The dust bin of a robot vacuum cleaner is pushed in from behind and meets the suction duct face to face. That joint must be tight.

- Opening in the duct: 100 × 6.4 mm. The flat face round it is at least 3 mm wide.
- With the bin home, its face is 1.4 to 1.5 mm from the duct's, since it leans slightly for moulding. While latching, the bin goes 0.4 mm further.
- The bin moves square to the joint.
- Suction 1,200 Pa, fine dust.
- A light finger latch holds the bin, so the seal must not push hard.
- It is opened at every emptying.
- One per robot, 100,000 a year.

The gap varies and the latch is light, which rules out a firm rubber seal. Soft foam follows the leaning face at little force.

The gasket is a flat frame, die cut from 2.2 mm sheet. In a gap of 1.4 to 1.5 mm it is squeezed by about a third all round. While the bin latches the gap shrinks to 1 mm, which the foam still takes.

Its limbs are 3 mm wide, so that the duct's face backs them all round, and the frame is 106 × 12.4 mm outside. The hole matches the opening and doesn't narrow the air's way. Corners are rounded, by 1 mm inside and 3 mm outside.

It is glued to the duct, not to the bin, so it stays in the robot when the bin is washed. The bin arrives square to it and doesn't rub it off.

The model, in OpenSCAD:

```openscad
// Outlet gasket.

$fn = 96;

DUCT_X = [-55, 45];
DUCT_Z = [56.6, 63];
GASKET_T = 2.2;
GASKET_W = 3;
eps = 0.01;

// A rectangle between two corners; r is the radius of its corners.
module rect(x0, x1, y0, y1, r) {
    translate([x0 + r, y0 + r])
        offset(r = r)
            square([x1 - x0 - 2 * r, y1 - y0 - 2 * r]);
}

x = DUCT_X;
z = DUCT_Z;

difference() {
    linear_extrude(GASKET_T)
        rect(x[0] - GASKET_W, x[1] + GASKET_W, z[0] - GASKET_W, z[1] + GASKET_W, 3);
    translate([0, 0, -eps])
        linear_extrude(GASKET_T + 2 * eps)
            rect(x[0], x[1], z[0], z[1], 1);
}
```
